Under four of a drone's arms a spray nozzle hangs on a short tube. I need the piece that joins that tube to the arm.

Measure downward from the underside of the mounting plate on the arm. The plate is 4 mm thick, 52 x 44 mm, with two M3 threads 33 mm apart, for M3 x 8 screws, and the tube hangs midway between them. Four M3 screw heads, 5.5 mm across and 3 mm high, stand under the plate's corners, 20 mm along and 16 mm across from its middle. The tube is 16 mm outside with a 2 mm wall, 90 mm long, and its upper end must stop 8 mm down. The nozzle's tips end about 187 mm down. Depot staff must be able to change a bent tube with a hex key.

Crop and careless hands will catch the nozzle: allow 50 N sideways at the tips. Chemicals drip over everything. 1,200 a year.

A sideways knock of 50 N at 187 mm puts 9.4 N m on the plate, so the foot needs a wide base and a deep socket. Everything but three small holes is round, so it is turned from 6061-T6 bar, then anodised.

The flange is 42 mm across and 4 mm thick. When it tips about its edge, 21 mm from the middle, the two screws share 9.4 / 0.021 = 450 N, which M3 carries. An M3 x 8 leaves 4 mm in the plate.

The socket is bored 16.1 mm from 8 to 48 mm down, so it holds 40 mm of the tube. A 12 mm hole through the floor leaves a 2 mm ledge, on which the tube stops. One M4 set screw, 14 mm down, holds the tube. There the body is 25 mm across, to give the thread 4.4 mm; lower down it slims to 20 mm.

The part in CadQuery (millimetres):

```python
"""Stalk foot, drawn upside down: z = 0 is the face on the mounting plate, and z runs down the tube."""

import cadquery as cq

CLEAR = {3: 3.4, 4: 4.5, 6: 6.6}  # clearance holes
FOOT_D, FOOT_T, FOOT_SCREW_X, FOOT_SOCKET, FOOT_NECK, FOOT_SET = 42, 4, 16.5, (25, 22), (20, 48), 14
STALK_D = 16

FOOT_SCREWS = [(-FOOT_SCREW_X, 0), (FOOT_SCREW_X, 0)]
FOOT_OUTSIDE = [
    (FOOT_D / 2, 0),
    (FOOT_D / 2, FOOT_T),
    (FOOT_SOCKET[0] / 2, FOOT_T),
    (FOOT_SOCKET[0] / 2, FOOT_SOCKET[1]),
    (FOOT_NECK[0] / 2, FOOT_SOCKET[1] + 3),
    (FOOT_NECK[0] / 2, FOOT_NECK[1] - 0.5),
    (FOOT_NECK[0] / 2 - 0.5, FOOT_NECK[1]),
]
FOOT_BORE, FOOT_THROUGH = STALK_D + 0.1, 12
FOOT_SEAT = FOOT_SET - 6

foot = (
    cq.Workplane("XZ")
    .polyline([
        (FOOT_THROUGH / 2, 0),
        *FOOT_OUTSIDE,
        (FOOT_BORE / 2, FOOT_NECK[1]),
        (FOOT_BORE / 2, FOOT_SEAT),
        (FOOT_THROUGH / 2, FOOT_SEAT),
    ])
    .close()
    .revolve(360, (0, 0, 0), (0, 1, 0))
    .faces("<Z")
    .workplane(origin=(0, 0, 0))
    .pushPoints(FOOT_SCREWS)
    .hole(CLEAR[3])
)
foot = foot.cut(cq.Workplane("XZ", origin=(0, 0, FOOT_SET)).circle(2).extrude(FOOT_D))

result = foot
```
